Fitters try a breaker's trip without current: a small screwdriver in a window pushes this slide left, and the slide pushes a bimetal strip. Measure from the window's lower right corner, and forward from the steel plate behind it.

- Cover: window 7.1 mm wide and 3.1 mm high; inner face 9.5 mm ahead. Guide ribs 0.45 mm below and 6.45 mm above reach 1.5 mm back from it.
- Plate: 1 mm thick, slotted from 3.25 mm right to 8.95 mm left, 4.5 to 5.9 mm up. Levers move 0.1 mm behind it.
- Strip: right face 2.5 mm left, 1.2 to 6.2 mm ahead. Push it at least 2.5 mm, about 5 mm up. At -15 °C it bends 0.5 mm toward the slide, and mustn't touch it. A light spring returns the strip, which pushes the slide back only until it rests itself.

Room ends 4.8 mm right. Below 1.9 mm up, another lever fills the first 6.1 mm ahead. The window must stay closed throughout. 300,000 a year.

The push comes in at the cover and is needed several millimetres deeper, so the slide is a plate under the window with an upright behind it. Acetal runs dry on both steel and polyamide, and it is injection moulded.

At rest the upright stands 0.7 mm from the strip, more than the 0.5 mm by which the cold bends it. An 8.5 mm toe in the plate's slot allows 3.65 mm of travel, so the strip moves 3.65 - 0.7 = 2.95 mm.

After a test, though, the strip brings the slide back only until the two rest against each other, and the 0.7 mm gap is missing. The fitter must then push the ridge 0.7 mm to the right with the screwdriver, and the breaker's instructions must say so. If that is forgotten, the cold strip touches the slide, which the brief forbids. Only a return spring for the slide would rule this out, and the brief provides none: the lead engineer must choose between adding one and relying on the instruction.

The top plate is 11.6 mm long. It overlaps the window by 0.3 mm on the left at rest, and by 0.55 mm on the right when pushed to the stop. A plate 0.5 mm shorter would overlap by only 0.05 mm there; moulded parts scatter by more than that, so a slit could open. At rest the plate still has 0.6 mm of room on its right. A ridge across it leaves 2.2 mm for the screwdriver's tip and stays inside the window to the end.

The blade pushes nearly 10 mm above the steel plate while the strip resists lower down, which tends to tip the slide to the left. Its foot is therefore 9.5 mm long and runs 4 mm further left than the upright, beneath the strip.

CAD program (OpenSCAD, mm):

```openscad
// Test slide, seen from the front: X to the right, Y up, Z forward.
// The window's lower right corner is at X -6.2, Y -9.1; the steel plate's front face is at Z 73.

$fn = 96;

WALL = 1.5;
RIB = 1.2;
FACE = 84;
TEST_WINDOW = [-13.3, -6.2, -9.1, -6];
DIFF_NOSE = [-8.7, -9.3];
COMP_Z = [74.2, 79.2];
TEST_Y = [-4.5, -3.3];
TEST_FOOT = [-11.5, -3];
TEST_GAP = 0.7;
TEST_TRAVEL = 3.6;
FRONT_Z = 72;
FRAME_T = 1;
FRAME_TOP = FRONT_Z + FRAME_T;
eps = 0.01;

// Extrudes a sketch from z0 to z1.
module rise(z0, z1) {
    translate([0, 0, z0])
        linear_extrude(height = z1 - z0)
            children();
}

// A rectangular pad.
module block(x0, x1, y0, y1, z0, z1) {
    rise(z0, z1)
        polygon([[x0, y0], [x1, y0], [x1, y1], [x0, y1]]);
}

top = FACE - WALL - 0.15;
y0 = TEST_Y[0];
y1 = TEST_Y[1];
web_x = DIFF_NOSE[0] + TEST_GAP;
x = TEST_WINDOW[0] + TEST_TRAVEL + 0.1;

union() {
    // the plate behind the window, with the head of the web; its right end keeps the window shut at full push
    rise(top - RIB, top)
        polygon([
            [-13.6, TEST_WINDOW[2] - 0.3],
            [-2, TEST_WINDOW[2] - 0.3],
            [-2, y1 + 0.5],
            [web_x, y1 + 0.5],
            [web_x, y0 - 0.5],
            [-13.6, y0 - 0.5]
        ]);
    block(web_x, -2.5, y0 - 0.5, y1 + 0.5, FRAME_TOP + 0.05, top - RIB + eps);  // clear of the cold bimetal strip
    block(-12, -2.5, y0 - 0.5, y1 + 0.5, FRAME_TOP + 0.05, COMP_Z[0] - 0.25);  // a long foot keeps it from cocking
    block(TEST_FOOT[0], TEST_FOOT[1], y0, y1, FRONT_Z + 0.1, FRAME_TOP + 0.05 + eps);
    block(x, x + RIB, TEST_WINDOW[2] + 0.15, TEST_WINDOW[3] - 0.15, top - eps, top + 0.6);
}
```
